- A fan blows through the inside of this balance. The part keeps that air off the weighing cell and its arm.
- Datum: axis of the load post, on the level of the kerb that surrounds the cell.
- The kerb's top is 2.6 mm wide. Its inside measures 27 mm across and runs from y = −80.7 to 49.2.
- Two M3 tapped bosses at x = ±22.5, y = −15 end level with the kerb.
- The cell's lead, 3.4 mm thick, leaves through a notch in the kerb's top, 4.4 mm wide and 4 mm deep, at y = 20 on the −x side.
- Inside: an arm 16 wide, from y = −79 to 7 and 30 high, moves 0.55 mm up and down. A fixed screw head at y = −72 reaches 33.7 high.
- The post, 8 mm across, rises through the top and needs 2 mm all round.
- A fixed tube above the post begins 36.3 mm up.
- Circuit boards start at x = ±30.
- It comes off for service. Dry room air, no load.

Nothing presses on this part, so it can be thin: a box of 0.8 mm galvanised steel, laser cut and folded, which needs no tool of its own.

Its outside height is 36 mm. That clears the screw head by 1.5 mm inside and stays 0.3 mm below the fixed tube, so little air gets in round the post. The walls stand on the kerb's narrow top on all four sides.

Both long walls turn out into flanges 13 mm wide, which end at x = ±27, short of the boards. Each has one 3.4 mm hole for an M3 screw. The end walls fold down from the top and fill the corners between the side walls, with small reliefs where the bends meet.

The post's hole is 12 mm, for the 2 mm of clearance.

The part in build123d (millimetres):

```python
"""Cell cover. The brief's datum lies at (0, 100, 39) here."""

import math
from build123d import *

DRAFT = 1
CLEAR = 3.4
PAN_Y = 100
UP = (Align.CENTER, Align.CENTER, Align.MIN)
CUT = Mode.SUBTRACT


def both(*spots):
    return [(side * x, y) for x, y in spots for side in (-1, 1)]


def tan(degrees):
    return math.tan(math.radians(degrees))


BOSS_Z = 39
COLLAR_BORE = 12
COVER_T = 0.8
COVER_TOP = 75
COVER_HALF = 14
COVER_ENDS = (18, 150.5)
COVER_SCREWS = both((22.5, PAN_Y - 15))


def pegs(spots, d, z0, z1, draft=DRAFT, mode=Mode.ADD):
    """Round bosses or cored holes, d across at z0 and narrowing toward z1."""
    length = abs(z1 - z0)
    with Locations(*[Location((x, y, z0), (180 * (z1 < z0), 0, 0)) for x, y in spots]):
        if draft:
            Cone(d / 2, d / 2 - length * tan(draft), length, align=UP, mode=mode)
        else:
            Cylinder(d / 2, length, align=UP, mode=mode)


def bores(spots, d, z0, z1):
    pegs(spots, d, z0, z1, 0, CUT)


def plan(x0, x1, y0, y1, front_r=0, rear_r=None):
    """A rectangle with round corners."""
    with BuildSketch() as sketch:
        Polygon((x0, y0), (x1, y0), (x1, y1), (x0, y1), align=None)
        for y, r in ((y0, front_r), (y1, front_r if rear_r is None else rear_r)):
            if r > 0:
                fillet([v for v in sketch.vertices() if abs(v.Y - y) < 1e-6], r)
    return sketch.face()


def prism(face, z0, z1, draft=DRAFT):
    """The face at z0, narrowing by the draft toward z1."""
    way = (0, 0, z1 - z0)
    solid = Solid.extrude(face.moved(Pos(0, 0, z0)), way)
    return solid.draft(solid.faces() - solid.faces().filter_by(Axis.Z), Plane((0, 0, z0), z_dir=way), draft) if draft else solid


def folded(line, plane, width, t, r):
    """Sheet whose middle runs through the corners of line, bent to the inner radius r."""
    corners = [Vector(p) for p in line]
    ways = [(b - a).normalized() for a, b in zip(corners, corners[1:])]
    with BuildPart() as part:
        with BuildSketch(plane):
            with BuildLine():
                start = corners[0]
                for corner, before, after in zip(corners[1:], ways, ways[1:]):
                    setback = (r + t / 2) * tan(before.get_angle(after) / 2)
                    leg = Line(start, corner - before * setback)
                    start = TangentArc(leg @ 1, corner + after * setback, tangent=before) @ 1
                Line(start, corners[-1])
            trace(line_width=t)
        extrude(amount=width / 2, both=True)
    return part.part


def across(y):
    """Sketch plane with x across and z up, at y; it faces the front."""
    return Plane.XZ.offset(-y)


t, half, (y0, y1), relief = COVER_T, COVER_HALF, COVER_ENDS, 1.8
low, top, corner = BOSS_Z + t / 2, COVER_TOP - t / 2, COVER_TOP - 3 * t
with BuildPart() as cover:
    add(folded([(-half - 13, low), (-half, low), (-half, top), (half, top), (half, low), (half + 13, low)], across((y0 + y1) / 2), y1 - y0 + t, t, t))
    add([prism(plan(-2 * half, 2 * half, y - relief, y + relief), corner, COVER_TOP, 0) for y in COVER_ENDS], mode=CUT)
    add(folded([(y0, BOSS_Z), (y0, top), (y1, top), (y1, BOSS_Z)], Plane.YZ, 2 * (half - relief), t, t))
    add([prism(plan(t - half, half - t, y - t / 2, y + t / 2), BOSS_Z, corner, 0) for y in COVER_ENDS])  # the ends close the corners
    bores([(0, PAN_Y)], COLLAR_BORE, COVER_TOP, COVER_TOP - t)
    bores(COVER_SCREWS, CLEAR, BOSS_Z, BOSS_Z + t)

result = cover.part
```
